After the coils of a servo motor are wound, each of the twelve slots has to be shut toward the rotor, and the two coils in it, which belong to different phases, kept apart. Radii are from the shaft's axis.

- Slot: mouth 3 mm wide. The teeth on either side have centre lines 15 degrees from the slot's.
- Behind the tooth tips, lined with insulation, there is a space from 42.3 to 42.9 mm, measured along each tooth's centre line. Copper begins after it.
- The lane between the two coils is 2.8 mm wide and ends at a radius of 61.2 mm. In three slots it also holds a temperature sensor 1 mm thick, on one side.
- The slot's lining is 78 mm long. The part must reach past it at both ends.
- It goes in endwise, and is then soaked in resin and baked. Class F heat.
- 48,000 a year.

Both jobs fit one constant section, a T, so the wedge is cut to length from an extruded profile and needs no mould. PPS with 40% glass stands the baking and class F heat, and is stiff enough to push in endwise.

The flanges are 0.6 mm thick, which fills the space behind the tooth tips. They slope by 15 degrees to lie flat against both, and overlap each edge of the mouth by 3.2 mm, so no wire can slip out toward the rotor.

The web is 0.8 mm thick. Centred in the 2.8 mm lane it leaves 1 mm on each side, which the sensor takes up. It stops about 0.1 mm short of the slot's bottom, so it doesn't hold the flanges off their seats. At 82 mm the wedge stands 2 mm beyond the lining at each end.

The part in build123d (millimetres):

```python
"""Slot wedge. A T that is pushed into the lane between the two coils: its flanges shut the slot behind the lined tooth tips, and its web parts the two phases."""

import math
from build123d import *

def polar(radius, angle):
    return radius * math.cos(math.radians(angle)), radius * math.sin(math.radians(angle))


def swung(points, angle):
    c, s = polar(1, angle)
    return [(x * c - y * s, x * s + y * c, *rest) for x, y, *rest in points]


def mirrored(half):
    """The whole of an outline that is symmetric about X, from its half below the axis."""
    return half + [(x, -y, *rest) for x, y, *rest in reversed(half) if y]


def lean(height, angle):
    return abs(height) * math.tan(math.radians(angle))


def shrunk(corners, inset):
    """The corners of an outline whose sides have moved inward."""
    moved = []
    for a, b, c in zip(corners[-1:] + corners[:-1], corners, corners[1:] + corners[:1]):
        u, v = (Vector(b[:2]) - Vector(a[:2])).normalized(), (Vector(c[:2]) - Vector(b[:2])).normalized()
        p = Vector(b[:2]) + Vector(-u.Y - v.Y, u.X + v.X) * (inset / (1 + u.dot(v)))
        moved.append((p.X, p.Y, b[2] and b[2] - math.copysign(1, u.cross(v).Z) * inset))
    return moved


def outline(corners, z=0, inset=0):
    corners = shrunk(corners, inset)
    with BuildSketch(Plane.XY.offset(z)) as sketch:
        with BuildLine():
            FilletPolyline([c[:2] for c in corners], radius=[c[2] for c in corners], close=True)
        make_face()
    return sketch.sketch


SLOTS = 12
LAMINATION_T = 0.5
LAMINATIONS = 140
STACK_L = LAMINATIONS * LAMINATION_T
TIP_BACK = 42
YOKE = 59.5
SLOT_MOUTH = 3
LINER_T = 0.25
LINER_PLAY = 0.05
LINED = LINER_T + LINER_PLAY
WEDGE_T, WEDGE_WEB, WEDGE_LAP, WEDGE_PROUD = 0.6, 0.8, 3.2, 2
CROWN = 4
HALF_PITCH = 180 / SLOTS
TIP_EDGE = lean(TIP_BACK, HALF_PITCH) - SLOT_MOUTH / 2 / math.cos(math.radians(HALF_PITCH))


def off_tooth(*points):
    """Points that are given about a tooth, as they lie about the slot beside it."""
    return swung(points, -HALF_PITCH)


def on_centre(x, y=0):
    """The point at y from a slot's centre line that lies x along the tooth beside it."""
    return x / math.cos(math.radians(HALF_PITCH)) - lean(y, HALF_PITCH), -y


LINER_L = STACK_L + 2 * CROWN
WEDGE_L = LINER_L + 2 * WEDGE_PROUD

low, high, edge = TIP_BACK + LINED, TIP_BACK + LINED + WEDGE_T, TIP_EDGE - WEDGE_LAP
half = [(*on_centre(low), 0), *off_tooth((low, edge, 0), (high, edge, 0)), (*on_centre(high, WEDGE_WEB / 2), 0), (*on_centre(YOKE - LINED - 0.1, WEDGE_WEB / 2), 0)]
with BuildPart() as part:
    extrude(outline(mirrored(half)), WEDGE_L)

result = part.part
```
